This upright carries a shower door that turns 90 degrees both ways on pins at top and bottom. Positions count from the pivot axis.

1. It slides in a channel 33.2 mm wide inside, and may reach at most 48.5 mm behind the axis. The fitter locks it through the channel's side.
2. The door's edge has a round back of 12 mm radius.
3. A seal strip starts 16 mm behind the axis, on the centre line. Two stop strips, 2.5 mm thick, sit 12.8 mm to either side; the open door meets them 12 mm behind the axis. All three have arrow feet: neck 2 mm, head 3.6 mm wide and 2 mm long.
4. A 10 mm bracket closes each end, within a total height of 2,000 mm.
5. Worst load: the door pulls each bracket away from the jamb with 1.5 kN, and the stops are pressed with 3 kN.
6. Wet and visible; 40,000 a year.

Everything it holds runs the full height or sits at the ends, so one extruded section can do it all. I use 6063 aluminium, sawn to 1,980 mm, polished and anodised.

The box is 32.6 mm wide, for 0.3 mm of play on each side, and 33 mm deep. Its front lies 14.5 mm behind the axis, so 2.5 mm stops meet the door at 12. A shallow hollow of 16 mm radius leaves 4 mm round the door's back for the seal. Three slots with 2.3 mm mouths and 4.2 mm pockets let the arrow feet snap in.

Walls are 1.4 mm, with a 2 mm cross web behind the slots. Two open ports for 4.2 mm tapping screws hold each bracket. They stand in solid corners beside the side walls, and their mouths face backward, so the 1.5 kN pull presses the screws onto the closed side. Two 2.7 mm pilot holes in one side, which the fitter drills once the door is aligned, take the locking screws.

The part in OpenSCAD (millimetres):

```openscad
// Jamb.

$fn = 96;

HEIGHT = 2000;
PROFILE_W = 36;
WALL = 1.4;
PLAY = 0.3;
EDGE_R = 0.5;
INNER_W = PROFILE_W - 2 * (WALL + PLAY);
POST_WALL = 2; // depth of cut for the locking holes, enough to pass the side wall
STILE_R = 12;
BUFFER_T = 2.5;
BUFFER_Y = 12.8;
JAMB_LIP = STILE_R + BUFFER_T;
JAMB_D = 33;
JAMB_R = STILE_R + 4;
WEB_T = 2;
BARB_NECK = 2;
BARB_W = 3.6;
BARB_L = 2;
JAMB_WEB = JAMB_R + WALL + BARB_L + PLAY;
SMALL_PILOT = 2.7;
LARGE_PILOT = 3.3;
JAMB_PORTS = [for (side = [1, -1]) [-JAMB_WEB - WEB_T - LARGE_PILOT / 2, side * 10.5]];
BRACKET_T = 10;
JAMB_H = HEIGHT - 2 * BRACKET_T;
LOCK_X = 31;
LOCK_Z = [for (side = [-1, 1]) HEIGHT / 2 + side * 850];
eps = 0.01;

// The section of a bar from x0 to x1, centred on y.
module bar(x0, x1, y, width) {
    translate([x0, y - width / 2]) square([x1 - x0, width]);
}

// Open screw ports; each mouth looks along -x.
module add_ports(places, pilot) {
    difference() {
        union() {
            children();
            for (p = places) translate(p) circle(d = pilot + 2 * WALL);
        }
        for (p = places) {
            translate(p) circle(d = pilot);
            bar(p[0] - pilot / 2 - WALL - eps, p[0], p[1], pilot / 2);
        }
    }
}

// Holes for the locking screws through the one wall whose outside lies at y.
module add_lock_holes(x, y, diameter, z0 = 0) {
    difference() {
        children();
        for (z = LOCK_Z)
            translate([x, y + eps, z - z0])
                rotate([90, 0, 0])
                    cylinder(d = diameter, h = POST_WALL + eps);
    }
}

module chambers() {
    difference() {
        bar(-JAMB_WEB, -JAMB_LIP - WALL, 0, 2 * (2 * BUFFER_Y - INNER_W / 2));
        circle(r = JAMB_R + WALL);
        // wall around the wiper's slot
        offset(r = WALL)
            bar(-JAMB_WEB, -JAMB_WEB + BARB_L + PLAY, 0, BARB_W + 2 * PLAY);
    }
}

module profile() {
    difference() {
        offset(r = EDGE_R) offset(delta = -EDGE_R)
            bar(-JAMB_LIP - JAMB_D, -JAMB_LIP, 0, INNER_W);
        circle(r = JAMB_R);

        // slots for the wiper and the two buffers
        for (p = [[-JAMB_R, 0], [-JAMB_LIP, BUFFER_Y], [-JAMB_LIP, -BUFFER_Y]]) {
            bar(p[0] - WALL - eps, p[0] + WALL, p[1], BARB_NECK + PLAY);
            bar(p[0] - WALL - BARB_L - PLAY, p[0] - WALL, p[1], BARB_W + 2 * PLAY);
        }

        // the large chamber behind the web
        bar(-JAMB_LIP - JAMB_D + WALL, -JAMB_WEB - WEB_T, 0, INNER_W - 2 * WALL);

        // the two small chambers in front of it, one wall away from the round and the wiper's slot
        chambers();
    }

    // the ports stand in the corners, which lead their pull into the side walls
    for (side = [1, -1])
        bar(
            -JAMB_WEB - WEB_T - LARGE_PILOT / 2,
            -JAMB_WEB,
            side * (JAMB_PORTS[0][1] + INNER_W / 2) / 2,
            INNER_W / 2 - JAMB_PORTS[0][1]
        );
}

module jamb() {
    add_lock_holes(-LOCK_X, INNER_W / 2, SMALL_PILOT, BRACKET_T)
        linear_extrude(height = JAMB_H)
            add_ports(JAMB_PORTS, LARGE_PILOT)
                profile();
}

jamb();
```
